Design the wall that carries the servo of a toy barrier. It closes the back of a small box on a deck. Measure from the middle of its lower edge, which rests on the deck, seen from outside.

The servo lies inside, its shaft 5.4 mm to one side and 22 up. Round the shaft is a boss of 11.7 diameter; a lobe 5.5 wide runs from it towards the wall's middle, its end centred 6 from the shaft. Both stand 4 high, and the case's face is 0.3 behind the wall. Two M2 screws, 28 apart and centred on the wall, hold the servo at shaft height. It stalls at 0.18 N m.

The box's side walls are 3 thick, with middles 21 to each side; each has a tab 7 high, centred 16 up. The lid's underside is at 32. There is room for 30 to each side. 6,000 a year.

The boss is 4 mm high and the case sits only 0.3 off, so the wall has to let it through. A keyhole does that: a 12.1 mm circle round the shaft, joined to a slot 6 mm wide for the lobe. A single round hole about the shaft, wide enough for the lobe, would cut into the nearer screw hole.

The wall is 3 mm plywood, laser-cut, 50 wide and 32 high with R3 corners. Two 2.2 mm holes take the servo's screws. At stall they share 0.18 N m over 28 mm, or 6.4 N each, which presses on the wood with about 1 MPa. The thinnest place is the 1.45 mm web between the keyhole and the nearer screw hole. 

Slots of 3 x 7 at 21 mm to each side take the side walls' tabs, and leave 2.5 mm of wood outside them.

CAD program (OpenSCAD, mm):

```openscad
// Servo plate. The box's back wall, with a keyhole for the servo's gear boss.

$fn = 96;

T = 3; // set to the measured thickness of each batch of sheet
TAB = 7;
M2_HOLE = 2.2;
BOX = [50, 38, 32];
BOX_CORNER = 3;
BOX_SIDE_PITCH = 42;
PIVOT_HEIGHT = 22;
SERVO_OFFSET = 5.4;
SERVO_BOSS = 11.7;
SERVO_GEAR_BOSS = [-6, 5.5];
SERVO_HOLES = 28;

eps = 0.01;

module box_wall() {
    difference() {
        translate([0, BOX[2] / 2])
            offset(r = BOX_CORNER)
                square([BOX[0] - 2 * BOX_CORNER, BOX[2] - 2 * BOX_CORNER], center = true);
        for (side = [-1, 1])
            translate([side * BOX_SIDE_PITCH / 2, BOX[2] / 2])
                square([T, TAB], center = true);
    }
}

module servo_keyhole() {
    circle(d = SERVO_BOSS + 0.4);
    hull()
        for (x = [0, SERVO_GEAR_BOSS[0]])
            translate([x, 0])
                circle(d = SERVO_GEAR_BOSS[1] + 0.5);
}

linear_extrude(height = T)
    difference() {
        box_wall();
        translate([SERVO_OFFSET, PIVOT_HEIGHT])
            servo_keyhole();
        for (side = [-1, 1])
            translate([side * SERVO_HOLES / 2, PIVOT_HEIGHT])
                circle(d = M2_HOLE);
    }
```
